In the head of a cloth cutter, a crank drives a knife up and down at 6,000 rpm with a 25 mm stroke. The piston guides the knife and joins it to the connecting rod. Datum: the wrist pin's axis.

- It slides dry in a ground 30 mm steel bore, which turns around it. Two split guide rings of filled PTFE, 27 x 30 x 4 mm, are available.
- Wrist pin: hardened, 8 x 28 mm. The rod's small end is 16 mm across, with a bush 19 mm long.
- The blade holder turns in a double-row bearing, 8 x 22 x 11 mm, whose lower face is 28 mm below the datum. It is held by a 22 mm internal circlip.
- The bore ends 37.5 mm above the datum at the bottom of the stroke, and the piston must not leave it.
- Peak force at the pin: 730 N. Expect it to warm by 60 °C.
- As light as possible; 150 a year.

Every gram here shakes the head at 100 strokes a second, so I use 7075-T6 and a thin cup, about 30 g. It is turned and bored in line, since rings and bearing must share one axis.

The body is 28.5 mm, clear of the bore, and only the rings touch. Their grooves sit near the two ends, 34.5 mm apart, to resist tilting. The top ends 12.5 mm above the pin, so at full stroke it comes level with the end of the bore.

The upper bore is 22 mm, which takes the rod's bush. The bearing seat below is 21.98 mm. Aluminium grows about 0.015 mm more than the steel bearing over 60 °C, so only 0.005 mm of the 0.02 mm interference remains, and retaining compound secures the bearing.

The 28 mm pin bears on 3 mm of each 3.25 mm wall: 730 / (2 x 3 x 8) = 15 MPa. Its hole is reamed to 7.97 mm to grip the pin.

CAD program (FreeCAD, mm):

```python
"""Piston, at the bottom of its stroke. Its own axis is z, measured up from the floor under the machine; the wrist pin's axis lies along y at z = 1197.5."""

import FreeCAD as App
import Part
from FreeCAD import Vector

FAR = Vector(0, 1, 0)
LEAD = 0.5  # lead-in chamfer of seats and shafts
BEARING_30_8 = (8, 22, 11)
PISTON_D = 30
PISTON_BODY = 28.5
PISTON_RING = (27, 4)
RING_GROOVE = 4.15
BLADE = (8.5, 2.5, 253.5)
BLADE_TIP = 910
BLADE_TOP = BLADE_TIP + BLADE[2]
SWIVEL_Z, SWIVEL_SEAT = BLADE_TOP + 6, BEARING_30_8[1] - 0.02  # N7, and bonded, as the piston runs warm
CRANK_Z = 1350
CRANK_R = 12.5
ROD_LENGTH = 140
WRIST_Z, WRIST_BORE = CRANK_Z - CRANK_R - ROD_LENGTH, 7.97


def chamfered(profile):
    """A turned profile of corners (r, z) or (r, z, chamfer), as plain corners."""
    points = []
    for before, corner, after in zip(profile[-1:] + profile, profile, profile[1:] + profile[:1]):
        here = Vector(corner[0], 0, corner[1])
        if len(corner) == 3:
            for other in (before, after):
                points.append(here + (Vector(other[0], 0, other[1]) - here).normalize() * corner[2])
        else:
            points.append(here)
    return points


def turned(profile):
    points = chamfered(profile)
    face = Part.Face(Part.makePolygon(points + points[:1]))
    return face.revolve(Vector(0, 0, 0), Vector(0, 0, 1), 360)


CLIP_Z = SWIVEL_Z + BEARING_30_8[2]
PISTON_TOP, PISTON_RING_Z = WRIST_Z + 12.5, (SWIVEL_Z, WRIST_Z + 6.5)
RING_GROOVES = [(d / 2, z + dz) for z in PISTON_RING_Z for d, dz in ((PISTON_BODY, 0), (PISTON_RING[0], 0), (PISTON_RING[0], RING_GROOVE), (PISTON_BODY, RING_GROOVE))]
PISTON = [(9, SWIVEL_Z - 3), (PISTON_BODY / 2, SWIVEL_Z - 3, LEAD), *RING_GROOVES, (PISTON_BODY / 2, PISTON_TOP, LEAD), (11, PISTON_TOP, LEAD),
          (11, CLIP_Z + 1.1), (11.5, CLIP_Z + 1.1), (11.5, CLIP_Z), (11, CLIP_Z), (SWIVEL_SEAT / 2, CLIP_Z - LEAD), (SWIVEL_SEAT / 2, SWIVEL_Z), (9, SWIVEL_Z)]  # groove DIN 472 22

piston = turned(PISTON)
piston = piston.cut(Part.makeCylinder(WRIST_BORE / 2, PISTON_D, Vector(0, -PISTON_D / 2, WRIST_Z), FAR))

result = piston
Part.show(result)
```
